- Drives a swing clamp: air at up to 8 bar moves it in a 50 mm bore. It pulls an 18 mm rod down and turns it.
- Datum: its underside and axis.
- Rod: passes through, with a helical slot for a 6 × 36 mm cross pin that the piston carries. The slot reaches up to 18.1 mm above the pin's axis; only the rod above that can be sealed.
- A fixed 6 mm dowel, parallel to the axis at radius 16.5 mm and square to the cross pin, stops it turning. It runs in a bush 11 mm in diameter and length, with a side load of 780 N. The bush is sealed into the piston, and an O-ring inside it seals on the dowel.
- At the top of travel an air port lies 23.3 mm above the underside and must stay open.
- It carries a double-lip seal 50 × 43 × 4.2, a wear band 50 × 47 × 9.7, a magnet ring 48 × 42 × 4.9 and two rod seals 18 × 24 × 3.5.
- Length at most 40 mm; pull 1,350 N; 1,500 a year.

This is a round part full of grooves, so it is turned from 6061-T6 and hard anodised. The cross pin presses on 8.7 mm of bore each side: 675/(6 × 8.7) = 13 MPa, or about 16 MPa with the swing's torque, which aluminium takes easily.

Order along the axis settles the 37.5 mm length. The pin sits low, at 7 mm. The slot then ends at 25.1 mm, and the two rod seals start at 26.5 mm on plain rod. Below them the bore is relieved to 18.6 mm, clear of the slot's edges.

The outer seal lies at 14 to 18.5 mm, below the port. Above it the crown shrinks to 48 mm, so air reaches the top face.

The pin's stepped bore opens in the wear band's groove. A steel plug, 7 mm across and 5 mm long, sits in the step and keeps the pin from drifting out, and the band shuts the plug in. A 4 mm hole opposite lets the pin be pushed out.

The bush's seat keeps only 1.5 mm of metal to the band groove. At this dowel radius there is no more to give.

CAD program (build123d, mm):

```python
"""Piston."""

from build123d import *

BORE = 50
LEAD_IN = 0.5
BREAK = 0.3
PRESS = 0.03
PIN_D = 6  # cam pin and dowel
LIP_GROOVE_D = 24
LIP_GROOVE_W = 3.8
RELIEF_D = 18.6  # where the piston stands clear of the rod
DOWEL_R = 16.5
DOWEL_CLEAR_D = 6.5
DOWEL_BUSH_D, DOWEL_BUSH_L = 11, 11
PISTON_D, PISTON_H = 49.5, 37.5
CROWN_D, CROWN_FROM, CROWN_TAPER = 48, 20.5, 1  # relieved, so that the upper port is never covered
BAND_GROOVE_D = 47
BAND_FROM = 2
BAND_GROOVE_W = 10
SEAL_GROOVE_D, SEAL_FROM, SEAL_GROOVE_W = 43, 14, 4.5
MAGNET_GROOVE_D, MAGNET_FROM, MAGNET_GROOVE_W = 42, 27, 5
INNER_SEALS_FROM = (26.5, 31.8)  # both stay on plain rod above the helix
CAM_PIN_AT, CAM_PIN_L = 7, 36
CAM_PIN_END = CAM_PIN_L / 2
CAM_HOLE_D, CAM_HOLE_END, KNOCK_OUT_D = PIN_D + 0.03, CAM_PIN_END + 0.7, 4
RETAINER_SEAT_D = 7
ROD_BORE = 18
ROD_D = ROD_BORE - 0.07  # before its 15 microns of chrome


def half_section(*corners):
    """The half section of a round piece, from (diameter, height) corners."""
    with BuildSketch(Plane.XZ) as section:
        Polygon(*[(d / 2, z) for d, z in corners], align=None)
    return section.sketch


def band(inner_d, outer_d, start, width):
    """The half section of a plain ring or groove."""
    return half_section((inner_d, start), (outer_d, start), (outer_d, start + width), (inner_d, start + width))


# Drives the rod by the cam pin. It rides on its band and on plain rod, and is relieved where it passes the helix
with BuildPart() as piston:
    revolve(half_section(
        (RELIEF_D + 2 * LEAD_IN, 0), (PISTON_D - 2 * LEAD_IN, 0), (PISTON_D, LEAD_IN),
        (PISTON_D, CROWN_FROM - CROWN_TAPER), (CROWN_D, CROWN_FROM), (CROWN_D, PISTON_H - LEAD_IN),
        (CROWN_D - 2 * LEAD_IN, PISTON_H), (ROD_BORE + 2 * LEAD_IN, PISTON_H),
        (ROD_BORE, PISTON_H - LEAD_IN), (ROD_BORE, INNER_SEALS_FROM[0]), (RELIEF_D, INNER_SEALS_FROM[0]), (RELIEF_D, LEAD_IN),
    ), Axis.Z)
    # Grooves for wear band, seal and magnet outside, and for two lip seals inside
    revolve(band(BAND_GROOVE_D, BORE, BAND_FROM, BAND_GROOVE_W), Axis.Z, mode=Mode.SUBTRACT)
    revolve(band(SEAL_GROOVE_D, BORE, SEAL_FROM, SEAL_GROOVE_W), Axis.Z, mode=Mode.SUBTRACT)
    revolve(band(MAGNET_GROOVE_D, BORE, MAGNET_FROM, MAGNET_GROOVE_W), Axis.Z, mode=Mode.SUBTRACT)
    for start in INNER_SEALS_FROM:
        revolve(band(ROD_D, LIP_GROOVE_D, start, LIP_GROOVE_W), Axis.Z, mode=Mode.SUBTRACT)
    # Stepped cross bore for the cam pin and its retainer, with a hole to push them out
    with Locations(Plane.YZ.offset(BORE / 2)):
        with Locations((0, CAM_PIN_AT)):
            CounterBoreHole(CAM_HOLE_D / 2, RETAINER_SEAT_D / 2, BORE / 2 - CAM_PIN_END, BORE / 2 + CAM_HOLE_END)
            Hole(KNOCK_OUT_D / 2, BORE)
    # Way for the dowel: bush seat and clearance hole
    with Locations(Location((0, DOWEL_R, 0)) * Rot(X=180)):
        CounterSinkHole((DOWEL_BUSH_D - PRESS) / 2, DOWEL_BUSH_D / 2 + BREAK, DOWEL_BUSH_L, 90)
        Hole(DOWEL_CLEAR_D / 2, PISTON_H)

result = piston.part
```
